- The toothed ring of a 30 : 1 worm wheel. Datum: wheel axis and the ring's middle plane.
- Mates with a hardened, polished steel worm: one start, right hand, lead 6.283 mm, pitch diameter 20 mm, outside 24 mm, flanks at 20 degrees, axis 40 mm from the wheel's.
- Sits on an iron hub: collar 40 mm across with six lugs of radius 3.5 mm, centred on radius 18.7 mm and 8 mm long about the middle plane. The hub has ground 30 mm journals.
- Tooth force 1,200 N either way, with sliding, in oil.
- Play at the pitch circle: 0.08 to 0.25 mm.
- Must pass through a 68 mm opening.
- 20,000 a year.

Sliding under 1,200 N against hard steel calls for tin bronze, here CuSn12. It is poured round the hub in a sand mould, so it fills in behind the lugs and needs no fastener. Then it is turned to 65 mm outside and 16 mm wide, which passes the opening.

The tooth roots follow an arc of 12.5 mm about the worm's axis, 0.5 mm clear of the thread. The flanks wrap the worm and touch it along lines; straight-cut teeth would touch only near the middle. The gaps are cut for 0.16 mm of play.

At the pitch circle a tooth is about 3 mm thick. If one tooth took everything, shear would be 1,200 / (3 x 16) = 25 MPa.

The teeth are milled last on five axes, clocked on the hub's journals so they run true. Thirty curved gaps take long to mill; a hob fed in radially would leave the same form faster.

The part in build123d (millimetres):

```python
"""Wheel rim."""

from math import asin, atan, cos, degrees, hypot, pi, radians, sin, tan
from build123d import *

def polar(r, angle):
    return r * cos(radians(angle)), r * sin(radians(angle))


CENTRES, MODULE, TEETH, FLANK, BACKLASH, RIM_W = 40, 2, 30, 20, 0.16, 16
WHEEL_R = MODULE * TEETH / 2
WORM_R, LEAD = CENTRES - WHEEL_R, pi * MODULE
RIM_R, TIP_THROAT, ROOT_THROAT = 32.5, WORM_R - MODULE, WORM_R + 1.25 * MODULE  # the throats lie about the worm's axis
COLLAR_R, HUB_LUGS = 20, [polar(18.7, a + 30) for a in range(0, 360, 60)]


def turned(profile, mode=Mode.ADD, plane=Plane.XZ, closed=False):
    """Revolves (radius, length) or (radius, length, blend) points about the plane's y; an open profile is closed along the axis."""
    with BuildSketch(plane) as section:
        Polygon(*[p[:2] for p in profile], *([] if closed else [(0, profile[-1][1]), (0, profile[0][1])]))
        for r, length, blend in (p for p in profile if len(p) == 3):
            fillet(section.vertices().sort_by_distance((r, length))[0], blend)
    return revolve(section.sketch, Axis(plane.origin, plane.y_dir), mode=mode)


def hub_collar():
    """The lugged collar of the hub, round which the bronze is poured."""
    with BuildPart() as collar:
        turned([(COLLAR_R - 0.3, -RIM_W / 2), (COLLAR_R, 0), (COLLAR_R - 0.3, RIM_W / 2)])
        with BuildSketch():
            with Locations(*HUB_LUGS):
                Circle(3.5)
        extrude(amount=RIM_W / 4, both=True, taper=3)
    return collar.part


def flank_point(z, height, side):
    """Where the worm's flank, at this height over the wheel's axis and z from its middle, touches the wheel as the two roll."""
    depth, rise, lean = CENTRES - height, LEAD / (2 * pi), tan(radians(FLANK))
    r = hypot(depth, z)
    along = side * ((LEAD / 2 + BACKLASH) / 2 + (WORM_R - r) * lean) + rise * atan(z / depth)
    contact = (WHEEL_R - height) / (side * lean * depth / r + rise * z / r ** 2)
    return Vector(height, contact).rotate(Axis.Z, degrees((along - contact) / WHEEL_R))


def tooth_gap():
    """The room that the worm's thread sweeps between two teeth."""
    with BuildPart() as gap:
        for z in [(RIM_W + 1) * k / 8 for k in range(-4, 5)]:
            wrap = asin(z / ROOT_THROAT)
            root = CENTRES - ROOT_THROAT * cos(wrap)
            with BuildSketch(Plane.XY.offset(z)):
                with BuildLine():
                    flanks = [Spline([flank_point(z, root + (RIM_R - root) * k / 5, side) for k in range(6)]) for side in (-1, 1)]
                    ThreePointArc(flanks[0] @ 0, polar(root, degrees(wrap) / TEETH), flanks[1] @ 0)
                    Line(flanks[0] @ 1, flanks[1] @ 1)
                make_face()
        loft()
    return gap.part


# Throated teeth wrap the worm and bear along lines; milled to the form that a radial hob leaves
with BuildPart() as rim:
    Cylinder(RIM_R, RIM_W)
    Torus(CENTRES, TIP_THROAT, mode=Mode.SUBTRACT)
    gap = tooth_gap()
    with PolarLocations(0, TEETH, 180 / TEETH):
        add(gap, mode=Mode.SUBTRACT)
    add(hub_collar(), mode=Mode.SUBTRACT)

result = rim.part
```
